Front half of the case for a small drone's nose camera. Datum: centre of the joint with the rear half; distances run forward, z is up, x is to the aircraft's left.
- Camera module: its board, 11.4 × 8.6 × 0.8 mm, has its rear face on the joint. The 8.4 mm square lens holder ends at 4.5 mm, the 7 mm barrel at 8.8 mm. Foam pushes the module forward.
- View: 120°, from a 3.6 mm glass whose edge lies at 8.1 mm.
- Rear half: pegs 1.1 mm in diameter and 1.8 mm long at (−2.4, 6) and (2.4, −6); 1.4 mm tapping screws enter 2.9 mm at (2.4, 6) and (−2.4, −6).
- Airframe: a notch 14.3 mm wide, with side seats 1.96 mm high and reaching 1.6 mm forward, which must grip the case.
- The lens must not touch first in a frontal knock.
- 50,000 a year, from moulds without slides.

Everything here lies along the lens axis, so one straight mould opening forms it all in ABS.

The lens holder bears on a round seat, 8.6 mm across, at 4.5 mm. Four 3 mm posts carry the peg and screw holes. They pass 0.2 mm from the board's upper and lower edges but don't locate it: the lens bore does, with only 0.06 mm round the barrel at its narrow end.

The posts limit the seat's size. In each of the four gaps between them and the seat, the mould's core needs a steel blade 1.9 mm high. A seat 9.4 mm across would leave these blades 0.18 mm thick at 4.5 mm, and 0.1 mm at the front wall, and they would soon break. At 8.6 mm across they are 0.58 mm and 0.5 mm thick, and the lens holder still has a rim 0.7 mm wide to bear on.

A ring round the lens ends at 9.6 mm, 0.8 mm ahead of the barrel, and takes the knock. It must stay out of the picture: a ray leaving the glass edge at 60° is at 1.8 + 1.5 × tan 60° = 4.4 mm radius there, and the ring's mouth is 5.1 mm.

The lugs are 2.0 mm high, so the 1.96 mm seats pinch them and the case needs no screws to the airframe. The 1.15 mm walls make the case 14 mm wide, 0.15 mm clear of the notch on each side.

CAD program (FreeCAD, mm):

```python
"""Camera front."""

import math
import FreeCAD as App
import Part
from FreeCAD import Vector

DRAFT = 1.5
PLAY = 0.1
PILOT_D = 1.1
TIP_ROOM = 0.55
SCREW_L, LEAD_IN = 4, 0.3  # 2.8 mm or more of each screw lies in its boss
BOSS_D = 3
CAMERA_HALF, CAMERA_DEEP, CAMERA_HIGH, CAMERA_EDGE, CAMERA_WALL = 7, 7.8, 8.2, 2.6, 1.15
CAMERA_ROUND = 5.2
CROWN_HALF, CROWN_DEEP = 1.4, 0.45  # a shallow channel along the top
RING_R, RING_FRONT, RING_BORE, RING_DEEP = 6.2, 9.6, 4.9, 1.2
LENS_D = 7
HOLDER_L = 3.7
SENSOR_BOARD = (11.4, 8.6, 0.8)
CAMERA_LUG = (1.1, 1.5, 2)
POST_X, POST_Z = 2.4, 6  # two screws on one diagonal shut the case, two pegs on the other locate its halves
CASE_SCREWS, CASE_PEGS = [(s * POST_X, s * POST_Z) for s in (1, -1)], [(-s * POST_X, s * POST_Z) for s in (1, -1)]
CASE_SEAT = 1.1
PEG_D = 1.1
PEG_HOLE = 4.4


def block(x0, x1, z0, z1, d0, d1, draft=DRAFT):
    """A box that stands on depth d0 and narrows toward d1; depths run along -y."""
    inset = abs(d1 - d0) * math.tan(math.radians(draft))
    root = (x0, x1, z0, z1)
    tip = (x0 + inset, x1 - inset, z0 + inset, z1 - inset)
    front, back = (root, tip) if d0 > d1 else (tip, root)
    return Part.makeWedge(front[0], -max(d0, d1), front[2], back[2], back[0],
                          front[1], -min(d0, d1), front[3], back[3], back[1])


def turned(*points):
    """A solid of revolution about y from (radius, depth) corners."""
    corners = [Vector(r, -d, 0) for r, d in points]
    face = Part.Face(Part.makePolygon(corners + corners[:1]))
    return face.revolve(Vector(0, 0, 0), Vector(0, 1, 0), 360)


def post(d, d0, d1, draft=DRAFT):
    """A round post of diameter d at depth d1 that widens toward its root at d0."""
    return turned((0, d0), (d / 2 + abs(d1 - d0) * math.tan(math.radians(draft)), d0), (d / 2, d1), (0, d1))


def camera_cup(wall):
    """The front half of the camera's rounded case, from its parting toward -y."""
    half, high, deep = CAMERA_HALF - wall, CAMERA_HIGH - wall, CAMERA_DEEP - wall
    cup = block(-half, half, -high, high, 0, deep, 1)
    edges = [e for e in cup.Edges if abs(e.CenterOfMass.y + deep) < 0.01 and abs(e.CenterOfMass.x) < 0.01]
    cup = cup.makeFillet(CAMERA_ROUND - wall, edges)
    edges = [e for e in cup.Edges if abs(e.CenterOfMass.y) > 0.1 and abs(e.CenterOfMass.x) > CAMERA_HALF / 2]
    return cup.makeFillet(CAMERA_EDGE - wall, edges)


def camera_shell():
    """A half case with its share of the two lugs and four posts."""
    inside = camera_cup(CAMERA_WALL / 2)
    boss = post(BOSS_D, CAMERA_DEEP, 0, 1)
    posts = [boss.translated(Vector(x, 0, z)).common(inside) for x, z in CASE_SCREWS + CASE_PEGS]
    lugs = block(-CAMERA_HALF - CAMERA_LUG[0], CAMERA_HALF + CAMERA_LUG[0], -CAMERA_LUG[2] / 2, CAMERA_LUG[2] / 2, 0, CAMERA_LUG[1], 1)
    crown = block(-CROWN_HALF, CROWN_HALF, CAMERA_HIGH - CROWN_DEEP, CAMERA_HIGH + 1, CAMERA_DEEP, 0)
    shell = camera_cup(0).fuse(lugs).removeSplitter()
    shell = shell.cut(crown).cut(camera_cup(CAMERA_WALL))
    return shell.multiFuse(posts).removeSplitter()


LENS_SEAT = HOLDER_L + SENSOR_BOARD[2]


def case_hole(d, deep):
    """A hole of diameter d with a lead-in."""
    return turned((0, 0), (d / 2 + 0.2, 0), (d / 2 + 0.02, LEAD_IN), (d / 2 - 0.02, deep), (0, deep))


def case_holes():
    """In the front half, each with a lead-in: those of the pegs, and the screws' pilots."""
    peg = case_hole(PEG_D + 1.5 * PLAY, PEG_HOLE)
    pilot = case_hole(PILOT_D, SCREW_L - CASE_SEAT + TIP_ROOM)
    return [peg.translated(Vector(x, 0, z)) for x, z in CASE_PEGS] + [pilot.translated(Vector(x, 0, z)) for x, z in CASE_SCREWS]


def make_camera_front():
    ring = turned((0, LENS_SEAT), (RING_R + 0.1, LENS_SEAT), (RING_R, RING_FRONT - 0.4), (RING_R - 0.4, RING_FRONT), (RING_BORE + 0.2, RING_FRONT),
                  (RING_BORE - 0.2, RING_FRONT - RING_DEEP), (0, RING_FRONT - RING_DEEP))
    ring = ring.cut(camera_cup(CAMERA_WALL / 2))
    front = camera_shell().fuse(ring).removeSplitter()
    front = front.fuse(post(LENS_D + 1.6, CAMERA_DEEP - CAMERA_WALL + 0.3, LENS_SEAT)).removeSplitter()  # the lens holder bears on it; the core needs 0.5 mm of steel between it and the posts
    front = front.cut(post(LENS_D + 0.1, 0, RING_FRONT, 0.6))
    for hole in case_holes():
        front = front.cut(hole)
    return front.removeSplitter()


result = make_camera_front()
Part.show(result)
```
